A wafer dryer has an upright vessel, 380 × 560 mm inside, that holds pure water up to 303 mm deep, then alcohol vapour and nitrogen at 80 °C. This part forms its front and right side; another sheet closes the back and left. It stands on a stainless floor plate of 392 × 572, and a removable deck lies 574 mm above that floor's top. Two plastic gas bars, 19.05 mm across, enter through the front, 160 mm to either side of the middle, with their axes 551 mm above the floor. Nothing may rust or hold dirt. Twelve are needed a year.

Making front and side from one folded sheet leaves only two upright seams in the vessel instead of four, and fewer welds to clean. I use 316L, 3 mm thick, laser-cut and folded once.

At half the water's depth the pressure is 1.5 kPa. A strip of the 560 mm side, held at both corners, sees 0.0015 × 560² / 12 / 1.5 = 26 MPa, so 3 mm is ample and welds without much warping. The inside bend radius is 3 mm.

The sheet is 574 high and reaches from floor to deck. Its outside is 3 mm inside the floor plate's edge, which leaves a ledge for the weld. The two holes are 19.25 mm, so the bars slide in by hand. They are cut 0.1 mm above the bars' axes, because a bar rests on the bottom of its hole.

The model, in build123d:

```python
"""Vessel wall. The front and one side.

x = y = 0 is the vessel's middle, with the front toward -y; the floor plate's top is at z = 523.
"""

from build123d import *

X, Y, Z = Vector(1, 0, 0), Vector(0, 1, 0), Vector(0, 0, 1)
CUT = Mode.SUBTRACT
BEARER_Z = 520
DECK_Z = 1100
COLLAR = (380, 560)
PIPE_D = 19.05
GAS_BAR_X = 160
SPRAY_Z = 1074
SPRAY_PLAY = 0.2
VESSEL_T = 3


def facing(at, way=Z, across=None):
    """A place whose z points along way; on upright faces its y points up."""
    return Location(Plane(at, x_dir=across or (X if abs(way.Z) > 0.9 else Z.cross(way)), z_dir=way))


def about(size, middle=0):
    return middle - size / 2, middle + size / 2


def boss(places, way, d, length, mode=Mode.ADD):
    with Locations(*[facing(at, way) for at in places]):
        Cylinder(d / 2, length, align=(Align.CENTER, Align.CENTER, Align.MIN), mode=mode)


def drill(places, way, d, depth):
    boss(places, way, d, depth, CUT)


def folded(plane, points, t, length):
    """Sheet bent at an inside radius of t along a line of points in the middle of its thickness."""
    with BuildSketch(plane) as section:
        with BuildLine():
            FilletPolyline(*points, radius=1.5 * t)
        trace(line_width=t)
    extrude(section.sketch, length / 2, both=True)


(w, length), t, zs = COLLAR, VESSEL_T, (BEARER_Z + VESSEL_T, DECK_Z - VESSEL_T)
with BuildPart() as wall:
    folded(Plane.XY.offset(sum(zs) / 2), [(-w / 2 - t, -(length + t) / 2), ((w + t) / 2, -(length + t) / 2), ((w + t) / 2, length / 2)], t, zs[1] - zs[0])
    drill([(x, -length / 2, SPRAY_Z + SPRAY_PLAY / 2) for x in about(2 * GAS_BAR_X)], -Y, PIPE_D + SPRAY_PLAY, t)

result = wall.part
```
